A low warehouse robot needs a skirt round its front end that closes the gap under the body shell and carries a rubber safety strip, 22 mm high, on its outside, round the nose and both corners. From the middle of the wheel axle and the floor: the body is 820 mm wide, its sides run straight to 368 mm ahead, its corners are cut to a point 354 mm out and 473 mm ahead, and its nose is an arc of 725 mm radius that reaches 565 mm. A 4 mm steel floor plate, its underside 31 mm up, lies inside. The shell begins at 68 mm, the floor clearance is 25 mm, and the wheel openings end 110 mm ahead of the axle. The strip's lead, in a 6.8 mm boot, enters 30 mm left of the middle and 42 mm up. On each side a bracket takes two M5 screws, 189 and 221 mm ahead and 50 mm up. It meets knocks at walking pace; 500 a year.

One strip does the whole job, so no joint lies under the safety strip, which needs an even backing. I take 3 mm S235, which rolls easily, and cut it flat by laser with its screw holes. The nose's arc is then rolled. The four corners, with radii of 36 and 40 mm outside, are arcs only 17 and 23 mm long, too short and tight for the rolls, so a press brake bends them over round punches. The hole for the lead, 7 mm, is drilled last.

The band is 42.5 mm high, from 25 mm to 67.5 mm above the floor. That leaves a 0.5 mm seam under the shell and hangs 6 mm below the floor plate, whose edge stiffens it all along the weld. The 22 mm strip fits on the lower part and ends at the corners, well ahead of the M5 holes. Both ends stop at the wheel openings. Being welded to the plate, the band needs no flanges of its own.

The part in build123d (millimetres):

```python
"""Front band: y is the height above the floor, z runs ahead from the axle, and x to the left from the middle."""

import math
from build123d import *

HALF_WIDTH, SIDE_Y, CORNER_X = 410, 368, 354
NOSE_Y, NOSE_R, NOSE_ANGLE = 565, 725, 27.7
SIDE_CORNER_R, NOSE_CORNER_R = 36, 40
APEX_Y = NOSE_Y - NOSE_R + NOSE_R / math.cos(math.radians(NOSE_ANGLE))
CORNER_Y = APEX_Y - CORNER_X * math.tan(math.radians(NOSE_ANGLE))
GROUND_CLEARANCE = 25
SHELL_Z = 68
SEAM = 1
ARCH_R = 110
SIDE_SCREW_Y = 205
SIDE_SCREW_PITCH = 32
BAND_SCREW_Z = 50
BAND_T = 3
EDGE_LEAD = (30, 42)
BAND = BAND_T, [(HALF_WIDTH, ARCH_R), (HALF_WIDTH, SIDE_Y, SIDE_CORNER_R - BAND_T), (CORNER_X, CORNER_Y, NOSE_CORNER_R - BAND_T), (0, APEX_Y, NOSE_R - BAND_T),
                (-CORNER_X, CORNER_Y, NOSE_CORNER_R - BAND_T), (-HALF_WIDTH, SIDE_Y, SIDE_CORNER_R - BAND_T), (-HALF_WIDTH, ARCH_R)]
CLEAR = {3: 3.4, 4: 4.5, 5: 5.5, 6: 6.6, 8: 9, 10: 11}
CUT = Mode.SUBTRACT


def rounds(d, z0, z1, at=((0, 0),), mode=Mode.ADD, on=Plane.XY):
    """Round bosses from z0 to z1 above a plane."""
    with BuildSketch(on.offset(z0)) as sketch:
        with Locations(*at):
            Circle(d / 2)
    extrude(sketch.sketch, z1 - z0, mode=mode)


def holes(d, z0, z1, at=((0, 0),), on=Plane.XY):
    rounds(d, z0, z1, at, CUT, on)


def folded(fold, y0, y1):
    """Sheet bent along a path in x and z. fold is (thickness, path); the metal lies to the left of the path.

    A corner's third number is its inside radius, which is otherwise one thickness.
    """
    t, path = fold
    near = [Vector(p[0], p[1]) for p in path]
    ways = [(b - a).normalized() for a, b in zip(near, near[1:])]
    lefts = [Vector(-w.Y, w.X) for w in (ways[0], *ways, ways[-1])]
    far = [p + (a + b) * (t / (1 + a.dot(b))) for p, a, b in zip(near, lefts, lefts[1:])]
    with BuildSketch(Plane.XZ.offset(-y1)) as sketch:
        Polygon(*near, *far[::-1], align=None)
        for k in range(1, len(path) - 1):
            r = path[k][2] if len(path[k]) > 2 else t
            inner, outer = (far[k], near[k]) if ways[k - 1].cross(ways[k]).Z > 0 else (near[k], far[k])
            fillet(sketch.vertices().sort_by_distance(inner)[0], r)
            fillet(sketch.vertices().sort_by_distance(outer)[0], r + t)
    extrude(sketch.sketch, y1 - y0, dir=(0, -1, 0))


front = True

with BuildPart() as strip:
    folded(BAND, GROUND_CLEARANCE, SHELL_Z - SEAM / 2)
    holes(7, 500, 600, [EDGE_LEAD])  # the safety edge's lead
    if front:
        holes(CLEAR[5], -HALF_WIDTH, HALF_WIDTH, [(BAND_SCREW_Z, SIDE_SCREW_Y + s * SIDE_SCREW_PITCH / 2) for s in (1, -1)], Plane.YZ)

result = strip.part
```
